Job: the fixed core of a quadcopter motor. It holds stator and bearings and stands on the arm. Datum: motor axis, z = 0 at the arm's top; sizes in mm.

- Arm: four M3 screws from below on a 19 circle, at 45 degrees, reaching z = 4.5.
- Bearings 12 outside, 4 wide: z 3 to 7 and 19.5 to 23.5. Only their outer rings may be touched.
- Stator: bore 15, z 8.5 to 23.5. Its winding reaches down to z = 5.7.
- Spinning bell: radius 18.5, lower edge at z = 6.
- Spinning shaft: 6 thick, through both bearings. Its end washer, 9 across, and the screw that holds it turn below the lower bearing, down to z = -0.2.
- Three leads leave the winding at radius 14 and run out along -x on the arm. Sleeved, they measure 10 x 3.8. A tug must not reach the winding, and the bell must not touch them.

Full thrust pulls the lower bearing up with 45 N. The stator reacts 0.9 N m. Dusty, with hard landings. 8,000 a year.

Bearing seats and stator seat must run true to one another, so the part is turned from 7075-T6 bar. The feet, threads and lead way are then milled, and it is anodised with the bearing seats masked: a coat 0.01 mm thick would narrow them by about as much, and nearly double the press.

The seats are 11.988 mm for a light press, with a 10.5 mm bore between them. That leaves a shoulder that touches only the outer rings. Thrust drives the lower bearing up against its shoulder, so the press fit doesn't carry the 45 N.

The tube is 14.94 mm in diameter and leaves 0.03 mm a side for adhesive. A 16.8 mm shoulder sets the stator's height. At 0.9 N m the bond sees only about 0.2 MPa.

The foot plate is 5 mm thick, 1 mm below the bell, and scalloped between its four feet on three sides. The leads drop through a window and leave under a bridge that reaches past the bell to radius 19.5 mm. Its passage is 3.5 mm high for a 3.8 mm bundle, so the motor screws clamp the sleeve against the arm.

CAD program (CadQuery, mm):

```python
"""Motor base."""

import math
import cadquery as cq

M3 = 3
MOTOR_PCD = 19  # motor mount: 4 x M3 on a 19 circle
BASE_T, SHOULDER_D, FOOT_D, SCALLOP_R = 5, 16.8, 6, 16
STATOR_H = 15
STATOR_BORE = 15
Z_STATOR = 8.5
Z_STATOR_TOP = Z_STATOR + STATOR_H
GUARD_R, GUARD_TAPER = 19.5, 15  # a bridge between the two inner feet roofs the leads where they pass under the bell, 1 below its edge
LEAD_WINDOW, LEAD_WAY_W, LEAD_WINDOW_R = (9, 15), 10.4, 2.1  # the leads come down behind the bridge, between these radii
BEARING_D = 12
BEARING_W = 4
BEARING_SEAT_D = BEARING_D - 0.012  # N6
Z_BEARINGS = (3, Z_STATOR_TOP - BEARING_W)
BASE_BORE = 10.5
BOND_GAP, LEAD_IN = 0.03, 0.3
LEAD_D = 3
SLEEVE_WALL = 0.4
Z_LEAD = SLEEVE_WALL + LEAD_D / 2  # the sleeved leads lie on the arm
LEAD_SQUEEZE = 0.3  # the motor screws draw the base's bridge down on them by this much, which takes any pull off the winding
LEAD_WAY_H = 2 * Z_LEAD - LEAD_SQUEEZE


def polar(r, angle):
    return r * math.cos(math.radians(angle)), r * math.sin(math.radians(angle))


def revolved(points):
    """A round piece from its half section (radius, z)."""
    return cq.Workplane("XZ").polyline(points).close().revolve(360, (0, 0), (0, 1))


MOTOR_HOLES = [polar(MOTOR_PCD / 2, 45 + 90 * k) for k in range(4)]


def base_plate():
    """Four feet, with a scallop between each two; the lead guard runs out from the two on -x."""
    foot, reach = MOTOR_HOLES[0][0], FOOT_D / 2 + SCALLOP_R
    scallop = foot + math.sqrt(reach ** 2 - foot ** 2)
    touch = (foot + (scallop - foot) * FOOT_D / 2 / reach, foot * SCALLOP_R / reach)
    touch_r, touch_angle = math.hypot(*touch), math.degrees(math.atan2(touch[1], touch[0]))

    feet = cq.Workplane("XY").moveTo(touch[0], -touch[1])
    for angle in (0, 90, 180, 270):
        feet = (
            feet
            .threePointArc(polar(scallop - SCALLOP_R, angle), polar(touch_r, angle + touch_angle))
            .threePointArc(polar((MOTOR_PCD + FOOT_D) / 2, angle + 45), polar(touch_r, angle + 90 - touch_angle))
        )
    feet = feet.close().extrude(BASE_T)

    flank = cq.Vector(*MOTOR_HOLES[1]) + cq.Vector(*polar(FOOT_D / 2, 90 + GUARD_TAPER))
    far = flank - cq.Vector(*polar(GUARD_R, GUARD_TAPER))
    half = [(-foot, foot), (flank.x, flank.y), (far.x, far.y)]
    guard = (
        cq.Workplane("XY")
        .polyline(half + [(x, -y) for x, y in reversed(half)])
        .close()
        .extrude(BASE_T)
        .intersect(cq.Workplane("XY").circle(GUARD_R).extrude(BASE_T))
    )
    return feet.union(guard)


def lead_window():
    return (
        cq.Workplane("XY")
        .center(-sum(LEAD_WINDOW) / 2, 0)
        .rect(LEAD_WINDOW[1] - LEAD_WINDOW[0], LEAD_WAY_W)
        .extrude(BASE_T)
        .edges("|Z")
        .fillet(LEAD_WINDOW_R)
    )


tube, seat, bore, c = STATOR_BORE / 2 - BOND_GAP, BEARING_SEAT_D / 2, BASE_BORE / 2, LEAD_IN
lower, upper = Z_BEARINGS[0] + BEARING_W, Z_BEARINGS[1]

hub = revolved([(0, BASE_T), (SHOULDER_D / 2, BASE_T), (SHOULDER_D / 2, Z_STATOR), (tube, Z_STATOR), (tube, Z_STATOR_TOP - c),
                (tube - c, Z_STATOR_TOP), (0, Z_STATOR_TOP)])
bearing_bore = revolved([(0, 0), (seat + c, 0), (seat, c), (seat, lower), (bore, lower), (bore, upper), (seat, upper), (seat, Z_STATOR_TOP - c),
                         (seat + c, Z_STATOR_TOP), (0, Z_STATOR_TOP)])  # two bearing seats
lead_way = (
    cq.Workplane("XY")
    .box(GUARD_R, LEAD_WAY_W, LEAD_WAY_H, centered=(False, True, False))
    .translate((-sum(LEAD_WINDOW) / 2 - GUARD_R, 0, 0))
)
motor_holes = cq.Workplane("XY").pushPoints(MOTOR_HOLES).circle(M3 / 2).extrude(BASE_T)

result = (
    base_plate()
    .union(hub)
    .cut(bearing_bore)
    .cut(lead_window())
    .cut(lead_way)
    .cut(motor_holes)
)
```
